Design the outer half of a toy robot's right leg, which closes a gear train and carries the wheel axle; x runs outward from the robot's midplane, y backward and z up from the axle. It meets the inner half at x = 42.8, on an outline of 19.8 mm radius round the axle and 18.5 mm round (53, -5.5), joined by a straight edge below and a hollow waist of 40 mm radius above, with a rebate 0.8 mm deep starting 0.7 mm inside the edge, and takes 2 mm screws from inside at (-15, -3), (23.5, 5.6) and (66, -5.5), through bosses that end at x = 40.1, and reaching 44.1. It also supports 2 mm gear pins at (13.7, -6.1), ending at x = 47.5, and at (27.8, -9.4) and (40.7, -7.6), ending at 44.5, whose gears end at 43.4, the middle one with a recess 4.7 mm wide and 1 mm deep; the 3 mm axle has its other bearing at x = 39.5, a gear hub ending at 46.9 and 3.5 N of wheel load at x = 57, while the hollow wheel starts at x = 46 with a 20.8 mm radius opening and its boss at 55.5. We make 100,000 a year.

Wheel load settles the axle's bearing. Centred at the drum's face, near x = 48.5, it would carry 3.5 × 17.5 / 9 = 6.8 N. A 6 mm tube therefore runs on into the hollow wheel to x = 55.2, and only its last 2.9 mm fit the axle closely. Centred at 53.8, that land carries 4.3 N.

The cover is moulded in ABS with 1.3 mm walls. Most of it is flat, with its outer face at x = 45.5, clear of the wheel. Round the axle a drum of 19.6 mm radius rises to x = 50 inside the wheel's opening, which makes room for the gear hub and the pin that ends at 47.5.

Each pin has a 4.2 mm seat with 0.3 mm of spare depth. Each seat has a lead-in 2.6 mm wide at its mouth, so that all three pins find their holes as the cover goes on. The middle one reaches into its gear's recess to x = 42.5 and so holds 2 mm of pin. The cut that hollows the lip therefore spares it: cut off at the seam, at 42.8, the seat would hold only 1.7 mm and lose its lead-in. A 0.7 mm lip enters the inner half's rebate.

The part in FreeCAD (millimetres):

```python
"""Right leg cover."""

import math
import FreeCAD as App
import Part
from FreeCAD import Vector

DRAFT = 1.2
FINE_DRAFT = 0.6
PLAY = 0.1
LIP_H = 0.7
PILOT_D = 1.65
BOSS_D = 4.4
PIN_D = 2
ROD_D = 3
SLIP = 0.05
LEAD_IN = 0.3
AXLE_Z, WHEEL_X = 30, 46
HUB_BOSS_Z = 9.5
LEG_SEAM = 42.8
LEG_OUT = 45.5
DRUM_OUT = 50
LEG_WALL = 1.3
LEG_LIP = 0.7
DRUM_R = 19.8
HIP_R = 18.5
WAIST_R = 40
HIP_Y = 53
HIP_Z = 24.5
HIP = (HIP_Y, HIP_Z - AXLE_Z)
LEG_SCREWS = [(-15, -3), (23.5, 5.6), (HIP_Y + 13, HIP[1])]
LEG_SCREW_X = 39.1
MODULE, PINION_Z, STEP_Z = 0.5, 10, 14  # wheel train
WHEEL_TRAIN = [(46, -24), (44, -13), (38, 8), (32, 11.5)]  # from the axle: teeth, and the bearing of the next shaft
GEAR_X = 39.3
GEAR_STACK = 4.1
SEAT_D, GEAR_RECESS, SHORT_PIN_L, LONG_PIN_L, PIN_ROOM = 4.2, 1, 6.8, 9.8, 0.3  # a pin's seat reaches into its gear
GEAR_PINS = [(37.7, LONG_PIN_L), (37.7, SHORT_PIN_L), (34.7, LONG_PIN_L)]  # of the third, second and first gear: the x at which the pin starts in the inner half, and its length


def tan(degrees):
    return math.tan(math.radians(degrees))


def polar(r, degrees, centre=(0, 0)):
    return centre[0] + r * math.cos(math.radians(degrees)), centre[1] + r * math.sin(math.radians(degrees))


def bearing(a, b):
    return math.degrees(math.atan2(b[1] - a[1], b[0] - a[0]))


def meet(a, ra, b, rb):
    """The point that lies ra from a and rb from b, left of the way from a to b."""
    d = math.dist(a, b)
    return polar(ra, bearing(a, b) + math.degrees(math.acos((ra * ra + d * d - rb * rb) / (2 * ra * d))), a)


def post(at, d, start, end, draft=0):
    """A round post or hole along x, d across at its start and narrowing by the draft."""
    base, way, length = Vector(start, *at), Vector(end - start, 0, 0), abs(end - start)
    if draft:
        return Part.makeCone(d / 2, d / 2 - length * tan(draft), length, base, way)
    return Part.makeCylinder(d / 2, length, base, way)


def boss(at, d, tip, root):
    """A boss that is d across at its tip and widens toward its root."""
    return post(at, d + 2 * abs(tip - root) * tan(FINE_DRAFT), root, tip, FINE_DRAFT)


def pilot(at, mouth, end):
    """The cored hole in which a screw forms its thread."""
    return post(at, PILOT_D, mouth, end, FINE_DRAFT)


def lead_in(at, d, mouth, way):
    """The chamfer at the mouth of a hole that runs on along (1) or against (-1) the axis."""
    return post(at, d + 2 * LEAD_IN, mouth, mouth + way * 1.2 * LEAD_IN, 45)


SHAFTS = [(0, 0)]  # axle, third, second and first gear, motor
for (wheel_teeth, way), driver in zip(WHEEL_TRAIN, (STEP_Z, STEP_Z, STEP_Z, PINION_Z)):
    SHAFTS.append(polar(MODULE * (wheel_teeth + driver) / 2, way, SHAFTS[-1]))


def leg_outline(x, inset=0):
    """Drum and hip, joined by a straight edge below and a waist above."""
    drum, hip = DRUM_R - inset, HIP_R - inset
    waist = meet((0, 0), DRUM_R + WAIST_R, HIP, HIP_R + WAIST_R)
    down = bearing((0, 0), HIP) - math.degrees(math.acos((DRUM_R - HIP_R) / math.hypot(*HIP)))
    a, b, c, d = [Vector(x, *p) for p in (polar(drum, down), polar(hip, down, HIP),
                                          polar(hip, bearing(HIP, waist), HIP), polar(drum, bearing((0, 0), waist)))]
    return Part.Wire([Part.LineSegment(a, b).toShape(),
                      Part.Arc(b, Vector(x, *polar(hip, 0, HIP)), c).toShape(),
                      Part.Arc(c, Vector(x, *polar(WAIST_R + inset, -90, waist)), d).toShape(),
                      Part.Arc(d, Vector(x, -drum, 0), a).toShape()])


def leg_slab(face_x, edge, inset=0):
    """One half of the leg, from the seam to its rounded face."""
    end = face_x - inset
    slab = Part.makeLoft([leg_outline(LEG_SEAM, inset),
                          leg_outline(end, inset + (end - LEG_SEAM) * tan(DRAFT))], True, True)
    return slab.makeFillet(edge - inset, [e for e in slab.Edges if e.CenterOfMass.x > end - 0.01])


def leg_cover_body(inset=0):
    drum = post((0, 0), 2 * (DRUM_R - 0.2 - inset), LEG_SEAM, DRUM_OUT - inset, DRAFT)
    return leg_slab(LEG_OUT, 2.4, inset).fuse(drum).removeSplitter()


def leg_lip(inset):
    return Part.Face(leg_outline(LEG_SEAM, inset)).extrude(Vector(-LIP_H, 0, 0))


def make_right_leg_cover():
    roof, tips = LEG_OUT - LEG_WALL, [GEAR_X + GEAR_STACK + PLAY - reach for reach in (0, GEAR_RECESS, 0)]
    roots = (DRUM_OUT - 0.5, roof + 0.5, roof + 0.5)
    cover = leg_cover_body().fuse(leg_lip(LEG_LIP + PLAY)).removeSplitter()
    cover = cover.cut([leg_cover_body(LEG_WALL), leg_lip(LEG_WALL)])

    bosses = [boss(at, SEAT_D, tip, x) for at, tip, x in zip(SHAFTS[1:], tips, roots)]  # the middle seat runs on past the seam
    bosses += [boss(at, BOSS_D, LEG_SCREW_X + 1, x) for at, x in zip(LEG_SCREWS, roots)]
    bosses.append(boss((0, 0), 6, 47, DRUM_OUT - 0.5))
    bosses.append(boss((0, 0), 6, WHEEL_X + HUB_BOSS_Z - 0.3, DRUM_OUT))
    cover = cover.fuse(bosses).removeSplitter()

    holes = [post((0, 0), ROD_D + PLAY, LEG_SEAM, WHEEL_X + HUB_BOSS_Z),
             boss((0, 0), ROD_D + 0.4, WHEEL_X + HUB_BOSS_Z - 3.2, LEG_SEAM)]
    for at, (floor, length), tip in zip(SHAFTS[1:], GEAR_PINS, tips):
        holes += [post(at, PIN_D + SLIP, tip, floor + length + PIN_ROOM), lead_in(at, PIN_D, tip, 1)]
    holes += [pilot(at, LEG_SCREW_X + 1, x) for at, x in zip(LEG_SCREWS, (DRUM_OUT - 2, roof + 0.4, roof + 0.4))]
    return cover.cut(holes)


result = make_right_leg_cover()
Part.show(result)
```
